Please design the insulation for a small drying oven in a laboratory machine. The oven holds air at 55 °C in a room at about 25 °C, and its heater gives 150 W. Most of that should warm the slides.

The oven is a steel box against a wall. Its front is 182 mm wide and its sides are 120 mm deep. These three faces need covering. The two upright corners have a 5 mm outside radius. Heights count from the top of its floor plate, which projects 5 mm at these faces and is welded to the box along the outside of the foot.

The box is 138 mm high. At the front, two 3 mm bars stick out 3.5 mm over the face, with their undersides at 132.5 mm. They are lifted out and set down by an arm.

A removable bath carrier stands 7 mm in front of the box, and a basin's wall 6.5 mm to its right. Solvent vapour and the odd splash reach the outside. We need 200 a year.

Only 7 mm is free in front of the oven and 6.5 mm beside it, so I use foil-faced foam 5 mm thick. That leaves 2 mm for lifting the bath carrier past it. The foil keeps splashes off the foam's outer face. Left bare, the cut edges, 5 mm wide all round, let solvent in to attack the foam and the glue. So before the strip is glued on, aluminium foil tape 25 mm wide is folded over all four edges, 10 mm onto each face. Only the thin line of glue between tape and steel stays open to solvent. The tape is 0.1 mm thick, so on both faces it takes 0.2 mm of the 2 mm in front and leaves 1.8 mm.

Five millimetres is enough. The covered area is about 0.42 x 0.125 = 0.053 m². With 0.04 W/m K for the foam and 30 K across it, the loss is 0.04 x 0.053 x 30 / 0.005 = 13 W, a small part of the heater's 150 W. The tape leads some heat round the foam's edges. But even if it warmed the whole outside to 55 °C, about 0.06 m² with the edges, the air there would take up only some 10 W/m² K, or 10 x 0.06 x 30 = 18 W.

It is one strip, cut flat, wrapped round the front and both sides and glued on. The 5 mm corner radius lets it bend without a joint, so there is no gap at the corners.

The strip is 125 mm high. It starts 3 mm above the floor plate to clear the weld at the foot. It ends at 128 mm, 4.5 mm below the projecting bars, so a bar that is set down does not press into the foam.

The model, in FreeCAD:

```python
"""Oven jacket, drawn in its place in the machine: the top of the oven's floor plate is at z = 84, and the oven's front faces -Y."""

import FreeCAD as App
import Part
from FreeCAD import Vector

BACK = 510
PITCH_X, PITCH_Y = 98, 120
COLS, ROWS = [150 + PITCH_X * i for i in range(7)], [84 + PITCH_Y * j for j in range(4)]
RIM = 222
OVEN_X = (COLS[0] - 42, COLS[1] + 42)
OVEN_Y = (ROWS[3] - 54, ROWS[3] + 54)
OVEN_LOW = 84
JACKET = 5


def block(grow, radius):
    """Block around the oven, larger by grow at the sides and front, with its two upright front edges rounded."""
    x, y = OVEN_X[0] - grow, OVEN_Y[0] - grow
    height = RIM - OVEN_LOW - 13
    box = Part.makeBox(OVEN_X[1] + grow - x, BACK - y, height, Vector(x, y, OVEN_LOW + 3))
    edges = [e for e in box.Edges
             if abs(e.BoundBox.ZLength - height) < 0.01 and abs(e.CenterOfMass.y - y) < 0.01]
    return box.makeFillet(radius, edges)


# Inside radii are one thickness; the foil tape folded over all four edges is left out
result = block(JACKET, 2 * JACKET).cut(block(0, JACKET))
Part.show(result)
```
